- Throws a small lever clear when a fuse link melts.
- Datum: the lever's 7 mm pivot pin, on which the spring sits.
- Room: 23 mm along the pin between the lever's sides. The lever's back plate lies 6.5 mm from the pin's axis.
- One end presses on that back plate, the other on the part that carries the pin. That part's flat floor lies 10.9 mm from the pin's axis, on the side away from the back plate. With the lever held, plate and floor open at 23 degrees toward the tips of the spring's legs.
- Torque: about 375 N·mm with the lever held, and about half of that left after it has swung 55 degrees.
- Held wound for years outdoors, then exposed briefly to hot gas.
- Quantity: 50,000 a year.

Half the torque must remain after 55 degrees, so the spring has to be wound about 110 degrees when held. That takes many turns. With 1.6 mm wire and a 9.5 mm mean diameter, 10.3 turns wind up about 110 degrees at 375 N·mm. Five turns would be spent after 53 degrees, before the lever stops.

At 2 mm pitch the coil is 21.7 mm long, and at most 22.3 mm once wound up, so it fits the 23 mm between the lever's sides. Held, it is 7.9 mm inside, free on the pin, and its outside stays 0.9 mm from the back plate.

The stress is 32 x 375 / (π x 1.6³) = 930 MPa, which stainless spring wire holds after stress relief. Both legs are straight, as each only presses on a flat face, and the coiling machine needs no extra bends.

With the lever held, the coil has 10 turns and 119 degrees at 9.5 mm mean diameter. Coiled to that shape, it would give no torque there. So the program draws the spring as coiled, with 110 degrees less wind: 10 turns and 9 degrees, at 9.8 mm mean diameter.

CAD program (CadQuery, mm):

```python
"""Flipper spring, drawn as coiled, before the lever winds it up.

The origin is the tip of the leg that presses on the part carrying the pin.
The pin's axis runs along z through x = 11.3, y = 4.9.
"""

import math
import cadquery as cq

FLIPPER_WIRE_D = 1.6
FLIPPER_PITCH = 2
FLIPPER_COIL_R = 4.9  # 4.75 when held
FLIPPER_COIL = 10 * 360 + 9  # the held lever winds it up by 110 more
FLIPPER_SPRING = [("FEED", 11.3), ("BEND", FLIPPER_COIL, FLIPPER_COIL_R, FLIPPER_PITCH), ("FEED", 13.8)]
d = FLIPPER_WIRE_D

(_, first), (_, size, r, pitch), (_, last) = FLIPPER_SPRING

edges = [cq.Edge.makeLine(cq.Vector(0, 0, 0), cq.Vector(first, 0, 0))]
arcs = size // 20
z = 0
for n in range(arcs):
    z += pitch * size / 360 / (arcs - 1) / (1 if 0 < n < arcs - 1 else 2)
    angle = math.radians(size * (n + 1) / arcs)
    end = cq.Vector(first + r * math.sin(angle), r - r * math.cos(angle), z)
    edges.append(cq.Edge.makeTangentArc(edges[-1].endPoint(), edges[-1].tangentAt(1), end))

angle = math.radians(size)
edges.append(cq.Edge.makeLine(end, end + cq.Vector(math.cos(angle), math.sin(angle), 0) * last))

result = (
    cq.Workplane("YZ")
    .circle(d / 2)
    .sweep(cq.Wire.assembleEdges(edges), transition="transformed")
)
```
